- Gives a removable shaft housing a watertight, precise seat in the side of a printed plastic hull.
- Datum: its outer face, flush with the bottom of the housing's flange.
- Hull side: a round pocket 39.4 mm wide and 11 mm deep, with a 30 mm opening in its floor. The joint is permanent.
- Housing side: a body 20 mm in diameter passes through; a flange 39 mm wide lies on the face. Three M3 screws on a 31 mm circle, 120° apart, hold it.
- An O-ring of 20 × 2 mm seals between the two.
- Worst load: 118 N across the shaft, 31.5 mm outside the face.
- Fresh water at 15 kPa outside, dry air inside; the housing comes out for service.
- Ten a year.

An O-ring needs a smooth, round seat and screws need lasting threads, and a printed hull offers neither. A turned ring of 316 stainless gives both and stands in fresh water uncoated apart from passivation.

It is 39 mm across and 11 mm long, so it fills the pocket with 0.2 mm of epoxy round it. The load makes 118 × 31.5 = 3.7 N m; spread over the bonded side that is only about 0.3 MPa of shear.

The bore of 20.1 mm centres the housing. At its mouth a step of 25.4 mm, 1.5 mm deep, squeezes the 2 mm O-ring by a quarter. Face, step and bore are cut in one chucking, so they are true to each other.

The three M3 threads are 6.8 mm deep with drill holes of 8.3 mm. They end inside the 11 mm ring, so no screw opens a path for water.

The model, in OpenSCAD:

```openscad
// Fin port. A ring potted in the flank, with a turned seat for the housing's O-ring and blind threads for its screws; z is 0 at its face.

$fn = 96;

HOUSING_FLANGE_D = 39;
HOUSING_PCD = 31;
HOUSING_SCREWS = [0, 120, 240];
FIN_PORT_LONG = 11;
FIN_PORT_BORE_D = 20.1;
FIN_PORT_THREAD = 6.8;
HOUSING_SEAL_D = 25.4;  // for a 20 x 2 O-ring
HOUSING_SEAL_DEEP = 1.5;
PITCH = 0.5;  // M3
LEAD_IN = 0.4;
eps = 0.01;

module bore(d, deep) {
    translate([0, 0, -deep]) cylinder(d = d, h = deep + eps);
}

function tap_drill(size) = size - PITCH;

// A blind thread, drilled three pitches deeper.
module tapped(size, deep) {
    bore(size, deep);
    bore(tap_drill(size), deep + 3 * PITCH);
}

FIN_PORT_BORE = [
    [HOUSING_SEAL_D / 2, 0],
    [HOUSING_SEAL_D / 2, -HOUSING_SEAL_DEEP],
    [FIN_PORT_BORE_D / 2, -HOUSING_SEAL_DEEP],
    [FIN_PORT_BORE_D / 2, -FIN_PORT_LONG]
];
FIN_PORT_SIDE = [
    [HOUSING_FLANGE_D / 2 - LEAD_IN, -FIN_PORT_LONG],
    [HOUSING_FLANGE_D / 2, LEAD_IN - FIN_PORT_LONG],
    [HOUSING_FLANGE_D / 2, 0]
];

difference() {
    rotate_extrude() polygon(concat(FIN_PORT_SIDE, FIN_PORT_BORE));
    for (a = HOUSING_SCREWS)
        rotate([0, 0, a]) translate([HOUSING_PCD / 2, 0, 0]) rotate([0, 0, -a])
            tapped(3, FIN_PORT_THREAD);
}
```
